- Carries the bearing on which a robot's hip or ankle rolls.
- Datum: outer face of a bracket; outward is positive.
- Bracket: an M4 nut pressed in from behind, thread from -0.6 to -3.5, in a 5.4 mm hole. A servo case lies at -3.75.
- Ear of the moving yoke: from 0.7 to 2.7, with a 7.02 mm bearing seat. It is already in place, so this part goes in through the seat.
- Flanged bearing 4 x 7 x 2.5: the flange is 0.6 thick, on the outside, and must stay just off the ear. Only the inner ring, 5.4 mm across, may be clamped.
- Outside: a 0.5 mm shim and an M4 lock nut, 5 mm high.
- Load: 68 N across the bearing at each step.
- 4,000 a year.

Everything must pass a 7.02 mm hole and then seat over a 5.4 mm one. A 6.6 mm collar does both. It is 0.7 mm thick, and a 5.2 mm shoulder rises from it to 1 mm, so it touches the inner ring alone. The bearing then lies from 1 to 3.5, with its flange 0.2 mm off the ear.

The journal is 3.99 mm. It is turned in one chucking with collar, shoulder and outer thread, so they run true.

Inward, the M4 thread ends at -3.3, short of the servo. A 3 mm relief lets the collar seat. It is the weakest section: 68 N x 3.35 mm on 2.65 mm³ is 86 MPa, even without the collar's help. Stainless 303 yields at about 240 and turns easily.

The outer end reaches 9.5, half a millimetre through the nut. A 2 mm hexagon socket there drives the stud and holds it while the nut is tightened.

The model, in CadQuery:

```python
"""Pivot stud. Screwed into the bracket's nut up to its collar; the bearing's inner ring is clamped on its shoulder. The bracket's face is z = 0."""

import math
import cadquery as cq

M4 = 4.0
BEARING_W = 2.5
RING_FACE = 5.2
COLLAR_D, COLLAR_L, SHOULDER_L, JOURNAL_D = 6.6, 0.7, 1, 3.99  # the pivot stud, from the bracket's face; its collar covers the clinch hole and passes the bearing's seat
PIVOT_IN = 3.3
PIVOT_OUT = 9.5
PIVOT_RELIEF = (3, 1.1)
PIVOT_CHAMFER = 0.5
PIVOT_KEY, PIVOT_PILOT, DRILL_POINT = (2, 2.5), (1.9, 3.2), 140  # its hexagon socket, and the hole that is drilled for the broach: across and deep


def turned(*corners):
    """A solid of revolution about Z, from its half section's (radius, z) corners."""
    return cq.Workplane("XZ").polyline(corners).close().revolve(360, (0, 0), (0, 1))


r, c, (neck, relief), seat = M4 / 2, PIVOT_CHAMFER, PIVOT_RELIEF, SHOULDER_L + BEARING_W
stud = turned((0, -PIVOT_IN), (r - c, -PIVOT_IN), (r, c - PIVOT_IN), (r, -relief), (neck / 2, -relief), (neck / 2, 0), (COLLAR_D / 2, 0), (COLLAR_D / 2, COLLAR_L), (RING_FACE / 2, COLLAR_L),
              (RING_FACE / 2, SHOULDER_L), (JOURNAL_D / 2, SHOULDER_L), (JOURNAL_D / 2, seat), (r, seat), (r, PIVOT_OUT - c), (r - c, PIVOT_OUT), (0, PIVOT_OUT))

pilot, deep = PIVOT_PILOT[0] / 2, PIVOT_OUT - PIVOT_PILOT[1]
drilled = turned((0, PIVOT_OUT), (pilot, PIVOT_OUT), (pilot, deep), (0, deep - pilot / math.tan(math.radians(DRILL_POINT / 2))))
socket = cq.Workplane("XY", origin=(0, 0, PIVOT_OUT)).polygon(6, PIVOT_KEY[0] / math.cos(math.pi / 6)).extrude(-PIVOT_KEY[1])

result = stud.cut(drilled).cut(socket)
```
